In an aircraft's tail panel, this rib stands beside a servo's bay, level with a moving surface that turns just behind it.

All positions are from the inside of the 1.1 mm skin at the leading edge, on the section's centre line. The skins' inside is symmetrical: half height 10.5 mm at 18, 15 from 66 to 160, and about 11 at 198. Tubes cross at 58 mm (20 diameter) and 186 mm (12 diameter). A servo lead with its plug needs a 13 mm passage at 162 mm. The moving surface has a round nose of 10 mm radius about an axis at 210 mm.

A hatch frame, 6 mm thick, lies on one skin and butts against the rib's side from 67 to 163 mm. It brings in the servo's push of about 290 N (at most 8 N m on a 28 mm arm). The same rib must fit left and right. Damp air. 80 a year.

The loads are small: if the frame's edge alone passed on the 290 N, its bond of 96 x 6 mm would carry 0.5 N/mm². Both skins need a bonding edge, so the rib is 6 mm plywood, cut by laser. It is symmetrical about its centre line, which lets one part serve left and right.

The outline keeps 0.15 mm for adhesive. At the rear it is cut off square at 198 mm, which leaves 2 mm to the turning nose.

Both tube holes are 0.3 mm over size for the bond, and the lead's hole is 13.3 mm. Between the front tube and that hole a slot of 64 x 16 mm saves weight. Its height comes from the hatch frame. The frame's edge reaches to 8.9 mm from the centre line and the slot ends at 8 mm, so the whole edge still has wood to bond to.

At least 11 mm of web remains between neighbouring openings. Long damp storage would harm unsealed wood. So the laser's char is sanded off the edges, and before the rib is built in, both faces and all cut edges get a thin coat of epoxy, sanded matt where they are bonded. The coat is about 0.05 mm thick, which leaves 0.1 mm of the outline's and the tube holes' gaps for adhesive.

The part in build123d (millimetres):

```python
"""Tail servo rib."""

from build123d import *

GLUE = 0.15
PLY = 6  # sealed with thin epoxy on faces and cut edges before it is built in
RUDDER_NOSE = 10
TAIL_CHORD = 300
TAIL_HINGE = 210
TAIL_SKIN_CHORD = 204
TAIL_HALF = 15
TAIL_FLAT = (66, 160)
TAIL_SPARS = ((58, 20, 1), (186, 12, 1))  # from the skin's inside at the leading edge, diameter, wall
TAIL_CABLE_AT = 162
TAIL_CABLE_HOLE = 13
CUT = Mode.SUBTRACT


def closed(*edges):
    """A wire through edges that run the same way round; straight lines bridge the gaps between them."""
    out = []
    for edge, after in zip(edges, edges[1:] + edges[:1]):
        out.append(edge)
        if (edge @ 1 - after @ 0).length > 1e-4:
            out.append(Edge.make_line(edge @ 1, after @ 0))
    return Wire(out)


def bezier(poles, t):
    poles = [Vector(*p) for p in poles]
    while len(poles) > 2:
        poles = [a + (b - a) * t for a, b in zip(poles, poles[1:])]
    return poles[0] + (poles[1] - poles[0]) * t, (poles[1] - poles[0]).normalized()


def beside(poles, out, steps, end=1.0):
    """Points at a distance to the left of a Bezier curve, or of a line."""
    return [p + Vector(-d.Y, d.X) * out for p, d in (bezier(poles, end * k / steps) for k in range(steps + 1))]


def strokes(runs, move=lambda p: p, back=False):
    """An edge for each run of points: a line through two, a spline through more."""
    runs = [[move(p) for p in (run[::-1] if back else run)] for run in (runs[::-1] if back else runs)]
    return [Edge.make_line(*r) if len(r) == 2 else Edge.make_spline(r, parameters=[k / (len(r) - 1) for k in range(len(r))]) for r in runs]


def tail_foil(out=0.0, end=TAIL_SKIN_CHORD):
    """Half of the tail's section from nose to tail: the skin's inner face, moved out."""
    (front, rear), t, knee = TAIL_FLAT, TAIL_HALF, (-TAIL_SKIN_CHORD, 10.3)
    runs = [beside([(0, 0), (0, 8), (-26, t), (-front, t)], -out, 10), beside([(-front, t), (-rear, t)], -out, 1)]
    runs.append(beside([(-rear, t), (-rear - 16, t), (knee[0] + 16, 12), knee], -out, 6))
    if end > TAIL_SKIN_CHORD:
        runs.append([runs[-1][-1], Vector(-end, out + 10.3 * (TAIL_CHORD - end) / (TAIL_CHORD - TAIL_SKIN_CHORD))])
    return runs


def tail_face(out, end=TAIL_SKIN_CHORD):
    runs = tail_foil(out, end)
    return Face(closed(*strokes(runs), *strokes(runs, lambda p: Vector(p.X, -p.Y), True)))


def spar_holes(*spars):
    for at, d in spars:
        with Locations(at):
            Circle(d / 2 + GLUE, mode=CUT)


RUDDER_HINGE = (-TAIL_HINGE, 0)


def tail_holes():
    spar_holes(*[((-c, 0), d) for c, d, _ in TAIL_SPARS], ((-TAIL_CABLE_AT, 0), TAIL_CABLE_HOLE))


with BuildPart() as rib:
    with BuildSketch():
        add(tail_face(-GLUE))
        with Locations(RUDDER_HINGE):
            Rectangle(2 * RUDDER_NOSE + 4, 40, mode=CUT)
        tail_holes()
        with Locations((-112, 0)):
            SlotOverall(64, 16, mode=CUT)
    extrude(amount=PLY / 2, both=True)

result = rib.part
```
